- Job: hold the forming tool of an orbital riveter at 5° to the spindle, with the tool's tip on the spindle's axis.
- Datum: tool tip z = 0, spindle axis upward.
- Spindle: a nose 20 in diameter and 20 long points down from a shoulder, 28 in diameter, at z = 100. A fixed cap begins at z = 102.
- Tool socket: turns freely on two bearings, measured along the tilted axis from the tip. One is 52 × 15 from 33 to 48 and takes the thrust; the other is 28 × 8 from 62 to 70. Both come out downward, as one unit with the socket.
- Load: 5,000 N upward at the tip, up to 5 N·m, 1,400 rpm.
- Keep the space below z = 20 free for the work.
- 30 a year.

The thrust has to pass from a tilted bearing into a straight spindle within 75 mm of height. The holder is turned from 42CrMo4, then bored and grooved on the slant on an angle plate.

The outside is 70 in diameter round the large bearing and narrows by a cone to 46 at the spindle. The tilt moves the bore sideways, so the wall is thinnest at the circlip groove: 35 - 30.3 = 4.7 mm.

The large bearing's outer ring pushes on a step from 52 to 42, which is 738 mm², so 5,000 N gives 7 MPa. A circlip groove of 55 below the bearing keeps the unit in.

The spindle's bore is 20.5 deep for a 20 mm nose. The shoulder therefore seats on the top face and carries the force. Two M6 set screws at right angles hold the nose and carry the torque.

CAD program (CadQuery, mm):

```python
"""Peen holder. The peen's socket turns in a tilted bore, with the tip on the spindle's axis. Here z = 0 is the holder's lower face, 25 above the tip."""

import math
import cadquery as cq

PEEN_TILT = 5
HOLDER_LOW, HOLDER_TOP, HOLDER_D, HOLDER_NECK, HOLDER_CONE = 25, 100, 70, 46, (30, 50)
SPINDLE_D = 20
SPINDLE_NOSE = 20
SPINDLE_BEARING_D = 52
SPINDLE_BEARING_W = 15
PEEN_BEARING_AT = 33
STEADY_AT = 62
STEADY_D = 28
STEADY_W = 8
CIRCLIP_D = 55
CIRCLIP_GROOVE = 2.15


def spun(profile):
    """Revolves corners (diameter, z) about z."""
    return cq.Workplane("XZ").polyline([(d / 2, z) for d, z in profile]).close().revolve(360, (0, 0), (0, 1))


QUILL_ROOM_D = SPINDLE_BEARING_D - 10
PEEN_WAY = cq.Vector(math.sin(math.radians(PEEN_TILT)), 0, math.cos(math.radians(PEEN_TILT)))
HOLDER_L = HOLDER_TOP - HOLDER_LOW
PEEN_SHOULDER = PEEN_BEARING_AT + SPINDLE_BEARING_W
PEEN_SEATS = [(SPINDLE_BEARING_D, PEEN_SHOULDER), (QUILL_ROOM_D, PEEN_SHOULDER + 1.5), (STEADY_D, STEADY_AT + STEADY_W + 0.5), (STEADY_D - 6, STEADY_AT + STEADY_W + 2)]
HOLDER_SCREW_Z = HOLDER_L - SPINDLE_NOSE / 2

tip, floor = cq.Vector(0, 0, -HOLDER_LOW), HOLDER_L - SPINDLE_NOSE - 0.5
part = spun([(0, 0), (HOLDER_D - 4, 0), (HOLDER_D, 2), (HOLDER_D, HOLDER_CONE[0]), (HOLDER_NECK, HOLDER_CONE[1]), (HOLDER_NECK, HOLDER_L - 1), (HOLDER_NECK - 2, HOLDER_L),
             (SPINDLE_D + 1, HOLDER_L), (SPINDLE_D, HOLDER_L - 0.5), (SPINDLE_D, floor), (0, floor)])

peen = cq.Workplane(cq.Plane(origin=tip, xDir=cq.Vector(0, 1, 0).cross(PEEN_WAY), normal=PEEN_WAY))
for d, depth in PEEN_SEATS:
    part = part.cut(peen.circle(d / 2).extrude(depth))
part = part.cut(peen.workplane(offset=PEEN_BEARING_AT - CIRCLIP_GROOVE).circle(CIRCLIP_D / 2).extrude(CIRCLIP_GROOVE))

screw_depth = (HOLDER_NECK - SPINDLE_D) / 2 + 0.5
part = part.cut(cq.Workplane("XZ", origin=(0, -HOLDER_NECK / 2, HOLDER_SCREW_Z)).circle(6 / 2).extrude(-screw_depth))
part = part.cut(cq.Workplane("YZ", origin=(-HOLDER_NECK / 2, 0, HOLDER_SCREW_Z)).circle(6 / 2).extrude(screw_depth))

result = part
```
